Two drive levers in a circuit breaker's closing mechanism, each 5 mm thick with its inner face 20 mm from the middle plane, are joined by this pin through 8 mm honed holes. Outside them it carries two cam rollers of 8 mm bore, from 25.1 to 30.3 mm from the middle, each loaded with 650 N while the spring is charged; between them it carries a polyurethane sleeve 39 mm long, bored to suit the pin, which lands on the camshaft after each closing and takes an estimated 8 J in 2.2 mm of squeeze. A stop arm sweeps past 33.4 mm from the middle, the pin must last 8,000 operations on its first grease, and 20,000 are made a year.

The landing sizes this pin, not the cams. Stopping 8 J in 2.2 mm takes a peak of about 2 x 8 / 0.0022 = 7.3 kN, spread over the sleeve. Between lever middles 45 mm apart, that bends the pin with 3.65 kN x 12.75 mm = 46 N m. At 11 mm diameter the stress is about 356 MPa; a plain 8 mm pin would see over 900 MPa.

So the middle is 11 mm thick and 40 mm long, and its shoulders also set the levers apart. Next come seats of 8.03 mm, pressed into the levers, then ends of 7.94 mm on which the rollers turn. Clip grooves start 30.4 mm from the middle and leave each roller 0.2 mm of end play. The pin ends at 32.6 mm, 0.8 mm short of the stop arm.

It is headed from 42CrMo4 wire, with both ends extruded, then hardened and ground for the press and running fits.

CAD program (CadQuery, mm):

```python
"""Roller pin."""

import cadquery as cq

PLAY = 0.06  # running fits, off the shaft
HARD_TIGHT = 0.03
END_PLAY = 0.2
CLIP = {4: (9, 0.7), 5: (11, 0.7), 6: (12, 0.7), 7: (14, 0.9), 9: (18.5, 1.1), 12: (23, 1.3)}  # DIN 6799: outside diameter and thickness, by groove
PIN_D = 8
LEVER_X = 20
LEVER_T = 5
ROLLER_PIN_D = 11
CAM_X = 25.5
CAM_T = 4.8


def groove(d, z, way):
    """A groove for a DIN 6799 clip: z of the flank on the roller's side, way to the other flank, which takes the roller's push."""
    width = CLIP[d][1] + 0.05
    return cq.Workplane("XY", origin=(0, 0, z)).circle(d).circle(d / 2).extrude(way * width)


seat, out = CAM_X + CAM_T + END_PLAY / 2, LEVER_X + LEVER_T
pin = (
    cq.Workplane("XY")
    .cylinder(2 * (seat + 2.2), (PIN_D - PLAY) / 2)
    .faces("<Z or >Z")
    .edges()
    .chamfer(0.4)
    .union(cq.Workplane("XY").cylinder(2 * out, (PIN_D + HARD_TIGHT) / 2))
    .union(cq.Workplane("XY").cylinder(2 * LEVER_X, ROLLER_PIN_D / 2))
    .cut(groove(7, seat, 1))
    .cut(groove(7, -seat, -1))
)

result = pin
```
